The program of a dryer timer is held in this part: one clockwise turn in 300 minutes works four switches. Heights in mm from the case floor; angles anticlockwise from x.

- Power followers, shoes with a 35° undercut nose: drum at 118.9°, height 17.1 to 21.5; heater at 224.5°, 13.5 to 17.9. Lift 1.6; they must drop suddenly to open.
- Control followers, lifted to open: sensing at 299.5°, 9.9 to 13.9; timing at 59.1°, 6.3 to 10.3.
- Open minutes: drum 80–95, 220–235, 280–295; heater 68–92, 208–232, 268–292; sensing 290–90; timing 97.5–203, 237.5–263.
- Case pawl at 105°, resting radius 11.2, height 0 to 5; blocks reverse turning.
- Floor bearing: bore 9.2, 4 high.
- Shaft: D, 6.35 by 5.5, flat at 300° at minute 282, foot at 17.0; 2.5 mm screw from below.
- Clutch wheel: bore 10.2, pressed down at height 21.9 with 30 N.
- Flame class V-0; no mould slides; 300,000 yearly.

Four programs on one axis, from a mould without slides, call for tracks that shrink downward. Their lobes are at 20, 18, 16 and 14 mm radius and 1.6 mm high, so each valley is wider than the lobe below and the cavity draws off freely.

The power lobes rise over a 3 mm ramp and end in a drop undercut by 35 degrees to match the shoes, which therefore fall at once. The undercut is in the outline, along the pull. Control lobes have ramps at both ends.

Under the tracks, 24 ratchet teeth, 1 mm high, meet the pawl. They are placed so that one clicks just before every power drop. Their lower edge is bevelled to push the pawl aside as the cam goes in.

The material is glass-filled nylon, PA6-GF30 V0. The inside is cored as a cone to thin the walls, leaving a hub for the wheel and a flat rim for the clutch. A 6 mm bore lets the screw in from below.

CAD program (FreeCAD, mm):

```python
"""Cam. Heights count from the back of the case, 2 mm below its floor."""

import FreeCAD as App
import Part
from FreeCAD import Vector
from math import acos, atan2, cos, degrees, radians, sin, sqrt, tan

CASE_H = 30.5
WALL = 2
PIN_DRAFT = 0.5
SCREW_HOLE = 2.8
PLAY, END_PLAY, KEY_PLAY = 0.2, 0.5, 0.15  # of moulded journals, of the spindles between floor and plate, and of the cam's key
LEAD_IN = 0.5  # on journals and keys
BUSH_FLANGE_T = 0.8
SHAFT_D = 6.35
SHAFT_FLAT = 5.5
FLAT_TURN = -60
SHAFT_FOOT = 19
FLANGE_T = 1.8
FLANGE_Z = CASE_H - BUSH_FLANGE_T - END_PLAY - FLANGE_T
WAVE_H = 1.1
SHIM_T = 0.2
CLUTCH_SEAT = 0.5
CLUTCH_Z = FLANGE_Z - WAVE_H - 2 * SHIM_T
MOTOR_RPH = 2.2
MOTOR_TEETH, TRANSFER_TEETH, PINION_TEETH, WHEEL_TEETH = 11, 22, 12, 66
RATIO = TRANSFER_TEETH / MOTOR_TEETH * WHEEL_TEETH / PINION_TEETH
WEB = 1.5
WHEEL_Z = CLUTCH_Z - CLUTCH_SEAT - WEB
TRACK_R, TRACK_STEP, TRACK_H, LOBE, RAMP, UNDERCUT = 20, 2, 3.6, 1.6, 3, 35
WING_LIFT = 1  # of a control wing by its lobe
HUB_D, JOURNAL_D, JOURNAL_BORE = 10, 9, 6
TURN_MINUTES = round(60 * RATIO / MOTOR_RPH)
TIMED, AUTOMATIC, COOL_DOWN, OFF = (0, 80), [(100, 220), (240, 280)], 12, 20  # minutes on the dial
READY, HEATER_AHEAD = 5, 3  # minutes by which the drum's wing is off its ramp before a cycle starts, and the heater's before the drum's
ENDS = [end for _, end in (TIMED, *AUTOMATIC)]
SET_AT = ENDS[-1] + 2  # the dial stands at off, where every follower faces a valley
RATCHET_R, TOOTH_H, TOOTH_BACK, TOOTH_LEAN = 12.2, 1, 10, 0.6  # the back and the face of a tooth span so many degrees
PAWL_WAY = 105
PAWL_PRELOAD = 0.2
BACK_PLAY, HEATER_BACK_PLAY = 2, 0.8  # minutes that the dial can be turned back from a drop; the heater's shoe falls toward its lobe and has less room
TAB_T = 0.8
TAB_X, B_Y, T_Y = 31, 5.2, -1.5
BLADE_T, BEND_R, ROOT = 0.4, 1, 4.5
SHOE_LAND = 0.8


def polar(length, angle):
    return Vector(length * cos(radians(angle)), length * sin(radians(angle)), 0)


def bearing(vector):
    return degrees(atan2(vector.y, vector.x))


def dial(minute):
    """Degrees that the cam turns from where it stands to this minute."""
    return 360 * (minute - SET_AT) / TURN_MINUTES


PAWL_TIP = polar(RATCHET_R - TOOTH_H, PAWL_WAY) - Vector(0, PAWL_PRELOAD, 0)


class Terminal:
    """A brass strip that stands in a slot of the case's floor."""

    def __init__(self, x, y, facing):
        self.x, self.y = x, y
        self.facing = facing  # the way into the case

    def root(self, side):
        """Where a blade that is riveted to it bends away."""
        return Vector(self.x, self.y, 0) + polar((TAB_T + BLADE_T) / 2, self.facing) + polar(side * ROOT, self.facing + 90)


B = Terminal(-TAB_X, B_Y, 0)
T = Terminal(TAB_X, T_Y, 180)
POWER, CONTROL = 3, 5.5  # depth of the follower: a shoe on a power wing, a bent V on a control wing


class Switch:
    """One wing of a blade, sprung toward the cam. A lobe lifts a power wing against a leaf outside it; at the lobe's end its shoe
    falls free, and the contacts snap 1.3 mm apart. A control wing lies on a rigid arm inside it until a lobe lifts it off."""

    def __init__(self, common, side, track, nose, breaks, arm=False):
        self.root = common.root(side)
        self.side = side  # the edge of the common terminal that the wing leaves by
        self.track = track  # from the top
        self.nose = nose
        self.breaks = breaks  # the minutes at which it opens, and at which it is shut again
        self.arm = arm  # a rigid arm passes under the wing

    @property
    def radius(self):
        return TRACK_R - self.track * TRACK_STEP

    @property
    def tangent(self):
        """Distance of the closed wing from the shaft."""
        rounding = (BEND_R + BLADE_T / 2) * (sqrt(2) - 1)
        return self.radius + self.nose + BLADE_T / 2 - (rounding + WING_LIFT if self.arm else 0)

    @property
    def way(self):
        """From the shaft to the follower."""
        return bearing(self.root) - self.side * degrees(acos(self.tangent / self.root.Length))


DRUM = Switch(B, 1, 0, POWER, [(end, end + OFF - READY) for end in ENDS])
HEATER = Switch(B, -1, 1, POWER, [(end - COOL_DOWN, end + OFF - READY - HEATER_AHEAD) for end in ENDS])
SENSING = Switch(T, 1, 2, CONTROL, [(TIMED[0] - OFF / 2, TIMED[1] + OFF / 2)], True)
TIMING = Switch(T, -1, 3, CONTROL, [(start - READY / 2, end - COOL_DOWN - READY) for start, end in AUTOMATIC], True)
SWITCHES = [DRUM, HEATER, SENSING, TIMING]


def rounded(corners):
    """A face from its corners, (x, z) or (x, z, radius)."""
    points = [Vector(corner[0], 0, corner[1]) for corner in corners]
    path = []
    for i, corner in enumerate(corners):
        point = points[i]
        if len(corner) == 3:
            radius = corner[2]
            back = (points[i - 1] - point).normalize()
            on = (points[(i + 1) % len(points)] - point).normalize()
            half = back.getAngle(on) / 2
            reach = radius / tan(half)
            middle = point + (back + on).normalize() * (radius / sin(half) - radius)
            path.append([point + back * reach, middle, point + on * reach])
        else:
            path.append([point])
    edges = []
    for stretch, following in zip(path, path[1:] + path[:1]):
        if len(stretch) == 3:
            edges.append(Part.Arc(*stretch).toShape())
        edges.append(Part.makeLine(stretch[-1], following[0]))
    return Part.Face(Part.Wire(edges))


def along(edge, at):
    """The parameter at this fraction of an edge."""
    return edge.FirstParameter + at * (edge.LastParameter - edge.FirstParameter)


def drafted(edges, top, foot):
    """A solid between two heights from its counterclockwise outline at the top; its sides lean inward on the way down."""
    inset = (top - foot) * tan(radians(PIN_DRAFT))
    up = Vector(0, 0, 1)
    inward = [[up.cross(edge.tangentAt(along(edge, at))) for at in (0, 0.5, 1)] for edge in edges]
    corners = []
    for i, edge in enumerate(edges):
        before, after = inward[i - 1][2], inward[i][0]
        corners.append(edge.valueAt(edge.FirstParameter) + (before + after) * (inset / (1 + before.dot(after))))
    narrowed = []
    for edge, normals, start, end in zip(edges, inward, corners, corners[1:] + corners[:1]):
        if isinstance(edge.Curve, Part.Line):
            narrowed.append(Part.makeLine(start, end))
        else:
            narrowed.append(Part.Arc(start, edge.valueAt(along(edge, 0.5)) + normals[1] * inset, end).toShape())
    wires = [Part.Wire(outline).translated(Vector(0, 0, z)) for outline, z in ((edges, top), (narrowed, foot))]
    return Part.makeLoft(wires, True, True)


def d_section(d, flat):
    """The outline of a flatted shaft, turned as the shaft stands."""
    half = degrees(acos((flat - d / 2) / (d / 2)))
    start, back, end = (polar(d / 2, FLAT_TURN + turn) for turn in (half, 180, -half))
    return [Part.Arc(start, back, end).toShape(), Part.makeLine(end, start)]


def track(switch):
    """A track's outline. A control wing acts part way along a ramp; a power wing falls as its shoe's edge passes the lobe's."""
    high, low = switch.radius, switch.radius - LOBE
    ramp, undercut, land = (degrees(length / (high - LOBE / 2)) for length in (RAMP, LOBE * tan(radians(UNDERCUT)), SHOE_LAND))
    idle, corners = ramp * (1 - WING_LIFT / LOBE), []
    for minutes in switch.breaks:
        opens, shut = (switch.way + dial(minute) for minute in minutes)
        if switch.arm:
            corners += [(low, opens - idle), (high, opens - idle + ramp), (high, shut + idle - ramp), (low, shut + idle)]
        else:
            corners += [(high, opens), (low, opens - undercut), (low, shut + land - ramp), (high, shut + land)]
    return [
        Part.Arc(polar(r0, a0), polar((r0 + r1) / 2, (a0 + a1) / 2), polar(r1, a1)).toShape()
        for (r0, a0), (r1, a1) in zip(corners, corners[1:] + [(corners[0][0], corners[0][1] + 360)])
    ]


def ratchet():
    """Teeth one cool-down apart, counted back from each cycle's end, so that the pawl clicks just before every drop."""
    clicks = [minute for last, end in zip((ENDS[-1] - TURN_MINUTES, *ENDS), ENDS) for minute in range(end, last + COOL_DOWN - 1, -COOL_DOWN)]
    seats = [minute - (HEATER_BACK_PLAY if minute + COOL_DOWN in ENDS else BACK_PLAY) for minute in sorted(clicks)]
    tooth = (RATCHET_R - TOOTH_H, -TOOTH_BACK), (RATCHET_R, -TOOTH_LEAN), (RATCHET_R - TOOTH_H, 0)
    points = [polar(r, PAWL_WAY + dial(minute) + turn) for minute in seats for r, turn in tooth]
    return [Part.makeLine(start, end) for start, end in zip(points, points[1:] + points[:1])]


def turned(profile):
    """A profile of radii and heights, revolved about the shaft."""
    return profile.revolve(Vector(0, 0, 0), Vector(0, 0, 1), 360)


# A stepped cup with a hub that is keyed and screwed to the shaft, a ratchet, and a journal for the case's floor
bottom, hub_top = WHEEL_Z - len(SWITCHES) * TRACK_H, FLANGE_Z - END_PLAY
rim_r, floor_r = DRUM.radius - LOBE - WALL, TIMING.radius - LOBE - WALL
skirt_r, skirt_z = RATCHET_R - TOOTH_H - WEB, WALL + END_PLAY

tracks = []
for switch in SWITCHES:
    top = WHEEL_Z - switch.track * TRACK_H
    tracks.append(drafted(track(switch), top, top - TRACK_H))
cam = tracks[0].multiFuse(tracks[1:])

# The ratchet's skirt; its bevelled edge pushes the pawl aside as the cam goes in
cam = cam.fuse(drafted(ratchet(), bottom, skirt_z))
cam = cam.cut(turned(rounded([(0, skirt_z), (skirt_r, skirt_z), (skirt_r - 0.15, bottom), (0, bottom)])))
cam = cam.cut(turned(rounded([(PAWL_TIP.Length - LEAD_IN, skirt_z), (RATCHET_R + PLAY, skirt_z), (RATCHET_R + PLAY, skirt_z + WEB)])))

cam = cam.cut(turned(rounded([(HUB_D / 2, WHEEL_Z), (HUB_D / 2 + 0.15, bottom + WALL, 0.8), (floor_r, bottom + WALL, 1), (rim_r, WHEEL_Z)])))
cam = cam.fuse(turned(rounded([(0, WALL), (JOURNAL_D / 2, WALL, LEAD_IN), (JOURNAL_D / 2 + 0.1, bottom, 0.5), (HUB_D / 2 + 0.5, bottom),
                               (HUB_D / 2, bottom + 1), (HUB_D / 2, hub_top), (0, hub_top)])))

cam = cam.cut(drafted(d_section(SHAFT_D + KEY_PLAY, SHAFT_FLAT + KEY_PLAY), hub_top, SHAFT_FOOT))
bore_h = SHAFT_FOOT - 2 * WALL
cam = cam.cut(Part.makeCone(JOURNAL_BORE / 2, JOURNAL_BORE / 2 - bore_h * tan(radians(PIN_DRAFT)), bore_h, Vector(0, 0, WALL)))
cam = cam.cut(Part.makeCylinder(SCREW_HOLE / 2, WALL, Vector(0, 0, SHAFT_FOOT - WALL)))

result = cam.removeSplitter()
Part.show(result)
```
